A drone's floating 1,000 V line is switched in this box, on top of a converter. Datum: middle of its underside; x right as seen from the front, y back, z up.
- Converter: M4 threads at (±44, ±106). Its terminals need x −52 to −11, y −71 to −11, 24 high, outside the box and open to the left.
- Inside, on M4 screws: fuses 26 × 62 × 34 at (5, −47.5) and (31.5, −47.5), screws 74 apart in y; contactors 42 across, 58 high, at (22, 26), 51 apart in y, and (0, 71), 51 apart in x; terminal block 34 × 44 × 56 at (−24, 26), 53 apart in y. Wires reach z 92.
- Bushes: 14 mm at z 47, left wall y 14 and 33, rear wall x −30; 7 mm above the terminals at (−24, −30).
- Gland: 16 mm, front wall, x −22, z 62.
- Drain plug: rubber, for a 7 mm hole, with a one-way lip that keeps spray out.
- No metal through the walls. Spray, condensation. A screwed lid.
- 50 a year, no mould.

The box is itself the insulation, so it is nylon and no screw may pass through it. With 50 a year and no mould, I print it from PA12 powder and paint it against moisture. The powder is the flame-retardant V-0 grade PA 2210 FR, since plain PA12 would burn on after an arc.

It is 104 × 200 × 93 mm with 2.5 mm walls. The feet lie outside, so the mounting screws never enter. Inside, ribs lift the switchgear 9 mm off the underside. Its screws go into inserts in blind holes that leave 2 mm of nylon below. A drain in the rear wall, centred 7.5 mm up, lets condensation out before it reaches the gear's feet.

The floor steps up over the converter's terminals as a tunnel that is open to the left, and one 7 mm hole in its roof takes the lead from below. Round the top, a rim 7 mm wide gives the lid's gasket a seat, and six bosses take the lid's screws.

The model, in CadQuery:

```python
"""Junction box. No metal passes its walls: its feet lie outside, and the switchgear stands above the drain on ribs with blind inserts."""

import math
import cadquery as cq

SIDES = (-1, 1)
CLEAR = {3: 3.4, 4: 4.5, 5: 5.5, 6: 6.6, 8: 8.2, 10: 10.5}
ARM_Z = 616
PLATE_T, BAY_H = 2, 66
ROOF_Z = ARM_Z + BAY_H / 2
DECK_Z = ROOF_Z + PLATE_T
SMALL_GROMMET_D = 7
BAR = 25
BEAM_Z = 377.5
BEAM_TOP = BEAM_Z + BAR / 2
CAGE_T = 1
BANK_H = 221
BANK_TOP = BEAM_TOP + CAGE_T + BANK_H
LEAD_AT = (318, -153)
GLAND_D = 16
GLAND_Z = 62
BOX_X = (288, 392)
BOX_Y = (-121, 79)
BOX_H = 93
BOX_WALL = 2.5
BOX_SCREWS, LID_SCREWS = ([(x * a, y * b) for x in SIDES for y in rows] for a, b, rows in ((44, 106, SIDES), (47, 95, (-1, 0, 1))))
BOX_RIM = (7, 4)
BOX_FOOT = (12, 4)
LID_BOSS = (10, 15)
GEAR_Z = 9
GEAR_INSERT = (5, 6)
DRAIN_AT = (20, 7.5)
TUNNEL_X, TUNNEL_Y, TUNNEL_H = -11, (-71, -11), 24  # over the converter's terminals
LINE_FUSE_AT, CONTACTOR_AT, BLOCK_AT = ((5, -47.5), (31.5, -47.5)), ((22, 26), (0, 71)), (-24, 26)
GEAR_PITCH = {"Line fuse": 74, "Contactor": 51, "Terminal block": 53}  # of each one's two screws
FEED_RISE = 8
GROMMET_D = 14


def block(x, y, z):
    return cq.Workplane(origin=(sum(x) / 2, sum(y) / 2, sum(z) / 2)).box(x[1] - x[0], y[1] - y[0], z[1] - z[0])


def pads(spots, width, depth, radius, z, height):
    """Blocks with rounded corners, standing at z."""
    return cq.Workplane(origin=(0, 0, z)).pushPoints(spots).rect(width, depth).extrude(height).edges("|Z").fillet(radius)


def gear_place(spot, turn=0):
    return cq.Location((*spot, GEAR_Z), (0, 0, 1), turn)


BOX_W, BOX_D = BOX_X[1] - BOX_X[0], BOX_Y[1] - BOX_Y[0]
FEED_Z = DECK_Z + FEED_RISE - BANK_TOP
SWITCHGEAR = [*(("Line fuse", gear_place(spot)) for spot in LINE_FUSE_AT), ("Terminal block", gear_place(BLOCK_AT)),
              *(("Contactor", gear_place(spot, turn)) for spot, turn in zip(CONTACTOR_AT, (0, 90)))]
GEAR_SPOTS = [(place * cq.Location((0, side * GEAR_PITCH[piece] / 2, 0))).toTuple()[0] for piece, place in SWITCHGEAR for side in SIDES]


def box_mouth():
    """The opening inside the rim, which is wider at each of the lid's screws."""
    z = BOX_H - BOX_RIM[1]
    mouth = cq.Workplane(origin=(0, 0, z)).rect(BOX_W - 2 * BOX_RIM[0], BOX_D - 2 * BOX_RIM[0]).extrude(BOX_RIM[1])
    return mouth.cut(pads(LID_SCREWS, LID_BOSS[0], LID_BOSS[0], 2, z, BOX_RIM[1]))


part = cq.Workplane().rect(BOX_W, BOX_D).extrude(BOX_H).edges("|Z").fillet(3)
part = part.cut(block((-BOX_W / 2 + BOX_WALL, BOX_W / 2 - BOX_WALL), (-BOX_D / 2 + BOX_WALL, BOX_D / 2 - BOX_WALL), (BOX_WALL, BOX_H - BOX_RIM[1])))
part = part.cut(box_mouth())
part = part.union(pads(LID_SCREWS, LID_BOSS[0] - 2, LID_BOSS[0] - 2, 2, BOX_H - LID_BOSS[1], LID_BOSS[1] - 1))

feet = pads([(x, y - math.copysign(2, y)) for x, y in BOX_SCREWS], BOX_FOOT[0], BOX_FOOT[0] + 4, 3.5, 0, BOX_FOOT[1])
part = part.union(feet.cut(cq.Workplane().rect(BOX_W, BOX_D - 2).extrude(BOX_FOOT[1])))

for piece, place in SWITCHGEAR:
    ribs = (
        cq.Sketch()
        .rect(2.5, GEAR_PITCH[piece])
        .rect(22, 2.5)
        .push([(0, side * GEAR_PITCH[piece] / 2) for side in SIDES])
        .circle(GEAR_INSERT[0])
        .reset()
        .clean()
    )
    part = part.union(cq.Workplane(cq.Plane(place)).placeSketch(ribs).extrude(1 - GEAR_Z))

part = part.union(block((-BOX_W / 2, TUNNEL_X + BOX_WALL), (TUNNEL_Y[0] - BOX_WALL, TUNNEL_Y[1] + BOX_WALL), (0, TUNNEL_H + BOX_WALL)))
part = part.cut(block((-BOX_W / 2, TUNNEL_X), TUNNEL_Y, (0, TUNNEL_H)))

lid_holes = cq.Workplane(origin=(0, 0, BOX_H)).pushPoints(LID_SCREWS).circle(2.3 / 2).extrude(-13)
foot_holes = cq.Workplane().pushPoints(BOX_SCREWS).circle(CLEAR[4] / 2).extrude(BOX_FOOT[1])
gear_holes = cq.Workplane().pushPoints(GEAR_SPOTS).circle(GEAR_INSERT[0] / 2).extrude(-GEAR_INSERT[1] - 1)
part = part.cut(lid_holes).cut(foot_holes).cut(gear_holes)

left = cq.Workplane("YZ", origin=(-BOX_W / 2, 0, 0))
rear = cq.Workplane("XZ", origin=(0, BOX_D / 2, 0))
front = cq.Workplane("XZ", origin=(0, -BOX_D / 2, 0))
# two in the left wall, one in the rear wall
left_feeds = left.pushPoints([(y, FEED_Z) for y in (14, 33)]).circle(GROMMET_D / 2).extrude(BOX_WALL)
rear_feed = rear.pushPoints([(-30, FEED_Z)]).circle(GROMMET_D / 2).extrude(BOX_WALL)
coil_way = cq.Workplane(origin=(-24, -30, TUNNEL_H)).circle(SMALL_GROMMET_D / 2).extrude(BOX_WALL)
drain_way = rear.pushPoints([DRAIN_AT]).circle(SMALL_GROMMET_D / 2).extrude(BOX_WALL)
line_way = front.pushPoints([(LEAD_AT[0] - sum(BOX_X) / 2, GLAND_Z)]).circle((GLAND_D + 0.4) / 2).extrude(-BOX_WALL)
for way in (left_feeds, rear_feed, coil_way, drain_way, line_way):
    part = part.cut(way)

result = part
```
